A transport robot's battery is reached through an opening in its front cover, and this door fills that opening flush with a wall of 286 mm radius at 128 mm above the floor that leans in by 1°. Seen from the front, the middle of the seam round it runs through x = ±160 at 313 mm height, ±208 at 151 and ±186 at 128, with the top edge dipping 13 mm at the centre; two rails with pegs at x = ±150, 220 mm high, carry it from inside. A press on one side moves that edge in by about 2 mm, a latch then pushes it out 14 mm while the door turns about the other rail, and it is lifted off by hand; 100 a year.

The wall round the opening is a cone, since it leans in all round. Its radius shrinks from 286 mm at the bottom of the door to about 283 mm at the top. I bend the door to a single radius of 284 mm and tilt it by the same 1°. The bend lines are then parallel, and the door stays within about 1 mm of the wall.

It is 3 mm ABS sheet, cut flat and bent hot, which needs no mould and leaves both faces smooth for the rails.

The edge stands 1.25 mm back from the seam's middle line, so with an opening cut back equally there is 2.5 mm for the press and the swing. The lower edge ends at 129.5 mm. The four corners above it are rounded, and there are no holes: everything that holds the door sits on the rails.

The model, in CadQuery:

```python
"""Hatch. A press on its +x side, the right one seen from the front, trips the push latch, which swings that edge out for the fingers. It turns about the rail at -x, and peels off the magnets that hold it there."""

import math
import cadquery as cq

RADIUS = 286
BELT = 128
TOP = 435
SEAM = 1.5
WALL = 3
DRAFT = 1  # degrees that the wall above BELT leans in
HATCH_TOP, HATCH_WIDE, HATCH_FOOT = (160, 313), (208, 151), 186  # corners (x, z), and half the lower edge
HATCH_DIP, HATCH_R, HATCH_SEAM = 13, 8, 2.5


def hatch_plug(grow=0):
    """The hatch from the front, in x and z, run out toward -y. Its sides run on below the belt."""
    (top_x, top_z), (wide_x, wide_z) = HATCH_TOP, HATCH_WIDE
    foot = (2 * HATCH_FOOT - wide_x, 2 * BELT - wide_z)
    return (
        cq.Workplane("XZ")
        .moveTo(top_x, top_z)
        .lineTo(wide_x, wide_z)
        .lineTo(*foot)
        .lineTo(-foot[0], foot[1])
        .lineTo(-wide_x, wide_z)
        .lineTo(-top_x, top_z)
        .threePointArc((0, top_z - HATCH_DIP), (top_x, top_z))
        .close()
        .offset2D(grow)
        .extrude(RADIUS + 10)
        .edges("|Y")
        .fillet(HATCH_R + grow)
    )


HATCH_RADIUS = RADIUS - 2  # the hatch is bent to one radius, and leans in like the wall round it
HATCH_AXIS = cq.Plane(
    origin=(0, HATCH_RADIUS - RADIUS, BELT),
    xDir=(1, 0, 0),
    normal=(0, math.sin(math.radians(DRAFT)), math.cos(math.radians(DRAFT))),
)


def hatch_drum(inset=0):
    return cq.Workplane(HATCH_AXIS).workplane(offset=-10).circle(HATCH_RADIUS - inset).extrude(TOP - BELT)


def hatch_face():
    above_belt = cq.Workplane("XY", origin=(0, 0, BELT + SEAM)).box(
        3 * RADIUS, 3 * RADIUS, TOP, centered=(True, True, False)
    )
    plug = hatch_plug(-HATCH_SEAM / 2).intersect(above_belt).intersect(hatch_drum())
    return plug.faces("<Y").val()


hatch = cq.Workplane(obj=hatch_face().thicken(-WALL))

result = hatch
```
